The rear of a robot's pull-out bin needs a cover that also latches the bin. Datum: robot centre at floor level, x rearward, z up; mm.

- It lies at z 61.6 to 63.6, between bin walls at y ±74.4; rear radius 174.2.
- Screws of 2.2 into bosses at (132, ±62), tops z 60.
- The tank's lid lies below, top z 55.3.
- A pump box below, rim z 60.6, x 110.4–127.6, y −8.5–44, is shut by a 1.5 foam gasket.
- Filler plug at (135, −42), 20 across, gripped by two fingers at a tab 2 thick, top z 63.4.
- Ahead, a 2 thick lid hinges at x 95.5, z 61.6, opens 160° and should rest on this part.
- Latch: the robot's shell has a lip, lower edge z 64, front face x 161.4. Gaskets push the bin rearward with 10 N.
- Thumb recess: x over 156.3, y ±12, floor z 38.6, open to the rear.
- One-handed release at 10 N or less; 50,000 a year.

A separate latch would need a pivot and a spring. Here a tongue of the cover itself bends, so one ABS moulding does both jobs.

The tongue is 18 mm wide and 2 mm thick, and is free from x 136. Its barb stands 25 mm further back and rises to z 65.6, 1.6 mm above the lip's lower edge. Bending it clear strains the root by about 3 × 2 × 1.6/(2 × 25²) = 0.8 %, and takes some 8 N at the barb. A slope ahead of the barb's crest rides under the lip as the bin is pushed in.

A web leads down from the barb to a paddle at z 43.2, in the recess. That leaves 16 mm above it for a thumb, and 4.6 mm below for its stroke. A small lip on the paddle lets the thumb draw the bin out.

The front edge lies 11.3 mm behind the hinge, where the 2 mm lid touches it at 160°. A 26 mm hole gives fingers room at the plug. The screw heads are sunk.

The model, in CadQuery:

```python
"""Tank cover. Shuts the pump's box. Its tongue is the bin's latch: the barb stands ahead of the rear shell's lip; the paddle lies in the recess, with 16 of room over it for a thumb."""

import math
import cadquery as cq

LEFT, RIGHT = -1, 1
SIDES = (LEFT, RIGHT)
DRAFT = 0.6  # on moulded walls, ribs and bosses
SHUT_OFF = 4  # on edges along which the halves of a mould shut on each other
THIN = 2.0
CLEAR_S = 2.5
BODY_R = 175
LEAN = 1
SHELL_FOOT = 18
RIM_IN = 161.5
SHELL_LIP = 64
BIN_HALF = 76
BIN_TOP = 63.6
PARTITION_X = 91
TANK_Z = 53
TANK_WALL = 1.6
BEAD = 0.3
TANK_LID_Z = (TANK_Z + BEAD, TANK_Z + BEAD + THIN)
GRIP_HALF = 12
PADDLE_Z = 43.2
LID_Z = BIN_TOP - THIN
LID_TURN = 160
HINGE_X = PARTITION_X + 4.5
FILLER_AT = (135, -42)
COVER_SCREWS = [(132, s * 62) for s in SIDES]
LATCH_X = 136
LATCH_HALF = 9
LATCH_BITE = 1.6
COVER_SEAT = LID_Z


def tan(angle):
    return math.tan(math.radians(angle))


def skin(z):
    """Radius of the side wall at height z."""
    return BODY_R - (z - SHELL_FOOT) * tan(LEAN)


def up(z):
    """A workplane at height z that faces up."""
    return cq.Workplane("XY", origin=(0, 0, z))


def down(z):
    """A workplane at height z that faces down, with y reversed."""
    return cq.Workplane(cq.Plane((0, 0, z), (1, 0, 0), (0, 0, -1)))


BIN_R = skin(BIN_TOP)
COVER_HALF = BIN_HALF - TANK_WALL - 0.3
COVER_X = HINGE_X + THIN / tan((180 - LID_TURN) / 2)  # the open lid lies on this edge
BARB_X, PADDLE_T = RIM_IN - 0.5, 1.8

barb, low, top, end = BARB_X, PADDLE_Z, PADDLE_Z + PADDLE_T, BIN_R - 1.2

# plate with a straight front and a back about the robot's centre
corner_x = math.sqrt(BIN_R**2 - COVER_HALF**2)
plate = (
    up(LID_Z)
    .moveTo(COVER_X, -COVER_HALF)
    .lineTo(corner_x, -COVER_HALF)
    .threePointArc((BIN_R, 0), (corner_x, COVER_HALF))
    .lineTo(COVER_X, COVER_HALF)
    .close()
    .extrude(THIN)
)
front = (
    down(LID_Z)
    .center(COVER_X + 0.7, 0)
    .rect(1.4, 2 * COVER_HALF)
    .extrude(LID_Z - TANK_LID_Z[1] - 0.2, taper=DRAFT)
)
grip = (
    cq.Workplane("XY")
    .box(180 - LATCH_X, 2 * GRIP_HALF, THIN, centered=(False, True, False))
    .edges("|Z")
    .fillet(0.7)
    .translate((LATCH_X, 0, LID_Z))
)

# tongue, its sides drafted both ways from the plate's underside
tongue = [
    (LATCH_X - 1, LID_Z),
    (barb - 1.9, LID_Z),
    (barb - 1.7, low),
    (end, low),
    (end, top),
    (barb + 0.2, top),
    (barb, BIN_TOP),
    (barb - 0.05, SHELL_LIP + LATCH_BITE),
    (barb - 1, SHELL_LIP + LATCH_BITE),
    (barb - 5, BIN_TOP),
    (LATCH_X - 1, BIN_TOP),
]
sides = (
    up(LID_Z)
    .center(145, 0)
    .rect(90, 2 * LATCH_HALF)
    .extrude(70 - LID_Z, taper=DRAFT)
    .union(down(LID_Z).center(145, 0).rect(90, 2 * LATCH_HALF).extrude(LID_Z - 40, taper=SHUT_OFF))
)
latch = cq.Workplane("XZ").polyline(tongue).close().extrude(15, both=True).intersect(sides)

# the thumb draws the bin by this lip
lip = up(top).center(end - 0.8, 0).rect(1.6, 2 * (LATCH_HALF - 1.6)).extrude(2.5, taper=DRAFT)

filler = up(LID_Z).center(*FILLER_AT).circle(26 / 2).extrude(THIN)
bosses = down(LID_Z).pushPoints(COVER_SCREWS).circle(8 / 2).extrude(LID_Z - COVER_SEAT + 1.6, taper=DRAFT)
heads = down(BIN_TOP).pushPoints(COVER_SCREWS).circle(4.9 / 2).extrude(BIN_TOP - COVER_SEAT, taper=DRAFT)
shanks = up(COVER_SEAT - 1.6).pushPoints(COVER_SCREWS).circle(CLEAR_S / 2).extrude(BIN_TOP - COVER_SEAT + 1.6)

result = (
    plate.union(front)
    .cut(grip)
    .union(latch)
    .union(lip)
    .cut(filler)
    .union(bosses)
    .cut(heads)
    .cut(shanks)
)
```
